A small cooling spray stands above a firefighting robot's water cannon and wets the machine whenever its hose is charged. This part holds the spray head up and feeds it.
- Source: a horizontal 304 pipe, 73.0 mm outside with a 3 mm wall, with a 16 mm radial hole in its crown. The crown is the datum.
- Spray head: G1/4 female thread, 11 mm deep. Its lower face must stand 89 mm above the crown for the spray to cover the robot.
- Flow 16 L/min at 10 bar.
- Strong radiant heat, dirty water; the joint to the pipe is never undone.
- One per robot, 200 a year.

A permanent joint to a 304 pipe points to a welded part in the same steel. I turn it from 20 mm bar and bore it 7 mm through. At 16 L/min the water runs at 6.9 m/s, a velocity head of only 24 kPa out of 10 bar.

The foot has a 15.8 mm spigot that centres it in the 16 mm hole. The spigot is 4 mm long although the wall is 3. The pipe curves away, and at the sides of the hole its inner face lies nearly 4 mm below the crown, so a shorter spigot would leave a pocket there. The 20 mm body then rests on the crown and is welded round.

The body ends at 88 mm, 1 mm below the head. An 11 mm relief, 3 mm long, lets the threading tool run out. The G1/4 thread follows from 91 to 100 mm and fills the head's socket. The wall at the relief is still 2 mm, where 10 bar makes under 3 MPa.

The model, in CadQuery:

```python
"""Spray riser."""

import cadquery as cq

G1_4 = 13.157
SPRAY_SPIGOT = 15.8
SPRAY_SEAT = 100

result = (
    cq.Workplane("XY", origin=(0, 0, -4))
    .circle(SPRAY_SPIGOT / 2)
    .extrude(4)
    .faces("<Z")
    .edges()
    .chamfer(0.5)
    .faces(">Z")
    .workplane()
    .circle(20 / 2)
    .extrude(88)
    .faces(">Z")
    .edges()
    .chamfer(0.5)
    .faces(">Z")
    .workplane()
    .circle(11 / 2)
    .extrude(91 - 88)
    .faces(">Z")
    .workplane()
    .circle(G1_4 / 2)
    .extrude(SPRAY_SEAT - 91)
    .faces(">Z")
    .edges()
    .chamfer(1)
    .faces(">Z")
    .workplane()
    .hole(7)
)
```
